A gas spring helps to lift a machine's hood. Its upper eye needs a fixed point on the steel frame.

From the middle of that eye (x along the pivot, y toward the frame, z up):
- the frame's flat face is at y = 120;
- the eye turns on a steel stud whose 16 mm foot stands on this part, with the foot's face at x = -15;
- the hood's end wall swings past at x = -31;
- a rail on the frame begins at z = 31 and must stay clear.

With the hood shut the spring pushes with up to 1 kN, mostly upward and partly away from the frame; with the hood open it pushes with less, mostly toward the frame. It acts for the machine's whole life, also while the hood is shut. The part is out of sight, under the hood. We need 100 a year.

Between stud face and hood wall there are 16 mm, so the lug is a flat plate on edge: 8 thick, leaving 8 to the moving wall.

It grows from 36 high at the stud to 68 at the frame, as the moment does. The top edge runs level at z = 18, 13 under the rail, so all the extra height goes downward. At the root 1 kN x 120 mm / (8 x 68² / 6) gives about 19 MPa. The eye also sits 19 beside the plate's middle and twists it, at up to 25 MPa near the stud. With the hood open, 800 N along the plate bends it sideways at about 40 MPa. All three are low enough for a load that never rests.

The two outer corners are rounded by 10. The plate reaches 18 past the eye's axis, which leaves 10 round the stud's foot for its weld.

S235, laser-cut with no bends or holes, is welded to the frame and painted with it.

CAD program (build123d, mm):

```python
"""Strut lug. The middle of the spring's upper eye lies at (23, -385, 1409); the axes point as in the brief."""

import math
from build123d import *

HERE = Location()
HINGE_D = 14
FRAME_Y = 265
WALL_T = 8
HOOD_Z = (950, 1530)
HOOD_HINGE_Y = -450
HOOD_HINGE_Z = HOOD_Z[1] + HINGE_D / 2
STRUT_TOP = (HOOD_HINGE_Y + 65, HOOD_HINGE_Z - 128)


def sketch_plane(axis, at):
    return {"X": Plane.YZ.offset(at), "Y": Plane.XZ.offset(-at), "Z": Plane.XY.offset(at)}[axis]


def push(face, axis, start, end, mode=Mode.ADD, at=HERE):
    extrude((sketch_plane(axis, start) * face).moved(at), end - start, getattr(Axis, axis).located(at).direction, mode=mode)


def corner(a, b, c):
    """Unit ways into and out of the corner b, and the angle by which the path turns left there."""
    u, v = (Vector(b[:2]) - Vector(a[:2])).normalized(), (Vector(c[:2]) - Vector(b[:2])).normalized()
    return u, v, math.atan2(u.cross(v).Z, u.dot(v))


def outline(points):
    """The face within points (u, v) or (u, v, corner radius)."""
    runs = []
    for a, b, c in zip(points[-1:] + points[:-1], points, points[1:] + points[:1]):
        p, radius = Vector(b[:2]), b[2] if len(b) > 2 else 0
        u, v, turn = corner(a, b, c)
        leg = radius * math.tan(abs(turn) / 2)
        runs.append([p - u * leg, p + (v - u).normalized() * (radius / math.cos(turn / 2) - radius), p + v * leg] if radius else [p])
    arcs = [Edge.make_three_point_arc(*run) for run in runs if len(run) == 3]
    lines = [Edge.make_line(a[-1], b[0]) for a, b in zip(runs, runs[1:] + runs[:1]) if (a[-1] - b[0]).length > 1e-6]
    return Face(Wire(arcs + lines))


def prism(axis, points, start, end, mode=Mode.ADD, at=HERE):
    """Extrudes an outline along an axis. Its points are (y, z) for X, (x, z) for Y and (x, y) for Z."""
    push(outline(points), axis, start, end, mode, at)


y, z = STRUT_TOP
with BuildPart() as part:
    prism("X", [(y - 18, z - 18, 10), (-FRAME_Y, z - 50), (-FRAME_Y, z + 18), (y - 18, z + 18, 10)], 0, WALL_T)

result = part.part
```
